This part extends a field robot's mast upward and carries a satellite receiver and a lidar above the crop.

Datum: the mast's centreline and its top; x forward.

- The mast measures 38.1 mm fore and aft and 76.2 mm across, and its corners are rounded to 4.5 mm. Slots in the middle of its sides take M8 nuts, 22 and 68 mm below the top.
- The receiver, 520 g, sits level 405 mm up. Its four M4 threads are at x = -4 and -44, y = ±18.
- A lidar mount bolts on from the front with two M5 screws, y = ±14, 256 mm up. Its flat end is at x = 19. The lidar with its mount weighs 0.55 kg.
- A USB hub hangs inside the left side, with M4 screws 87 and 133 mm up.
- Up to 223 mm above the mast top, nothing may reach behind x = -30.
- Ruts give shocks of 3 g. Outdoors.
- Two needed yearly.

A channel that slips over the mast locates itself on three faces and leaves the rear open for the hub and the lidar. I cut it from 3 mm 5052 sheet and fold it, with the receiver's table as a flap bent back from the front web.

It overlaps the mast by 90 mm, enough for both pairs of M8 screws. Low down the cheeks end at x = -19, clear of the space behind. Near the top they flare to x = -56, level with the table's rear edge.

In a 3 g shock, 1.07 kg at about 0.37 m gives 12 Nm, and the head's own 0.53 kg above the mast, at 0.22 m, adds 3 Nm. The two cheeks alone, 41 mm deep, see 9 MPa. The table is held only at its front bend, and the receiver bends it with 15 N × 39 mm, which gives 6 MPa.

The web also has a row of slots, and each cheek a triangular opening. The head is powder coated. At just the mast's width, 76.2 mm inside, a coat of about 0.08 mm on each cheek would leave the channel some 0.16 mm too tight to slip on. So it is 76.7 mm wide inside, which leaves 0.34 mm for the scatter of the folds; the M8 screws then draw the cheeks against the mast.

The model, in CadQuery:

```python
"""Mast head. A channel that slips over the mast; its cheeks flare out under the receiver's table.

z counts from the ground; the mast's top is at z = 1760.
"""

import cadquery as cq

MEDIUM = 3  # sheet thickness
BEND_R = 4
CLEAR = {4: 4.5, 5: 5.5, 8: 9}
USB_HUB = (30, 66, 18)
CELL = 38.1
MAST_X = CELL / 2
MAST_Y = CELL
HEAD_Y = MAST_Y + 0.25  # the cheeks' inner faces, with room for their coat and the scatter of the folds
HEAD_Z, HEAD_TOP, HEAD_NECK, HEAD_FLARE = 1670, 2165, 2030, -56
LIDAR_PIVOT = (-34, 2016)
SIDES = (-1, 1)
MAST_HUB_Z = 1870

HEAD_SLOTS = [(0, HEAD_Z + z) for z in (22, 68)]
GPS_SCREWS = [(x, s * 18) for x in (-44, -4) for s in SIDES]
MAST_HUB_SCREWS = [(0, MAST_HUB_Z + s * (USB_HUB[1] / 2 - 10)) for s in SIDES]
LIDAR_POST_SCREWS = [(s * 14, LIDAR_PIVOT[1]) for s in SIDES]

x, y, top = MAST_X + MEDIUM, HEAD_Y + MEDIUM, HEAD_TOP - MEDIUM - BEND_R - 1
table_y = MAST_Y - BEND_R - 2

# the folded channel
channel_base = cq.Workplane("XY", origin=(HEAD_FLARE, 0, HEAD_Z))
inside = (
    channel_base
    .box(MAST_X - HEAD_FLARE, 2 * HEAD_Y, HEAD_TOP - HEAD_Z, centered=(False, True, False))
    .edges("|Z and >X").fillet(BEND_R)
)
channel = (
    channel_base
    .box(x - HEAD_FLARE, 2 * y, HEAD_TOP - HEAD_Z, centered=(False, True, False))
    .edges("|Z and >X").fillet(BEND_R + MEDIUM)
    .cut(inside)
)

# the side view of the cheeks
cheek = (
    cq.Workplane("XZ")
    .polyline([
        (x, HEAD_Z), (x, top), (12, top), (12, HEAD_TOP), (HEAD_FLARE, HEAD_TOP),
        (HEAD_FLARE, HEAD_TOP - 10), (-MAST_X, HEAD_NECK + 55), (-MAST_X, HEAD_Z),
    ])
    .close()
    .extrude(y, both=True)
    .edges(cq.selectors.NearestToPointSelector((HEAD_FLARE, 0, HEAD_TOP))).fillet(3)
    .edges(cq.selectors.NearestToPointSelector((-MAST_X, 0, HEAD_NECK + 55))).fillet(200)
    .edges(cq.selectors.NearestToPointSelector((-MAST_X, 0, HEAD_Z))).fillet(3)
)

# the receiver's table, folded over from the web
table = (
    cq.Workplane("XZ")
    .polyline([
        (x, top - 10), (x, HEAD_TOP), (HEAD_FLARE, HEAD_TOP),
        (HEAD_FLARE, HEAD_TOP - MEDIUM), (MAST_X, HEAD_TOP - MEDIUM), (MAST_X, top - 10),
    ])
    .close()
    .extrude(table_y, both=True)
    .edges(cq.selectors.NearestToPointSelector((MAST_X, 0, HEAD_TOP - MEDIUM))).fillet(BEND_R)
    .edges("|Y and >X and >Z").fillet(BEND_R + MEDIUM)
)

window = (
    cq.Workplane("XZ")
    .polyline([(-22, 2144), (4, 2144), (4, 2078)])
    .close()
    .extrude(y, both=True)
    .edges("|Y").fillet(3)
)

head = channel.intersect(cheek).union(table).cut(window)

# slots and screw holes in the web
web = cq.Workplane("YZ", origin=(MAST_X, 0, 0))
head = (
    head
    .cut(web.pushPoints([(0, 1778 + 24 * k) for k in range(9)] + [(0, 2052)]).slot2D(24, 7).extrude(MEDIUM))
    .cut(web.center(0, 2106).slot2D(46, 22, 90).extrude(MEDIUM))
    .cut(web.pushPoints(LIDAR_POST_SCREWS).circle(CLEAR[5] / 2).extrude(MEDIUM))
)

# holes through both cheeks, and in the table
head = (
    head
    .cut(cq.Workplane("XZ").pushPoints(HEAD_SLOTS).circle(CLEAR[8] / 2).extrude(y, both=True))
    .cut(cq.Workplane("XZ").pushPoints(MAST_HUB_SCREWS).circle(CLEAR[4] / 2).extrude(y, both=True))
    .cut(
        cq.Workplane("XY", origin=(0, 0, HEAD_TOP - MEDIUM))
        .pushPoints(GPS_SCREWS).circle(CLEAR[4] / 2).extrude(MEDIUM)
    )
)

result = head
```
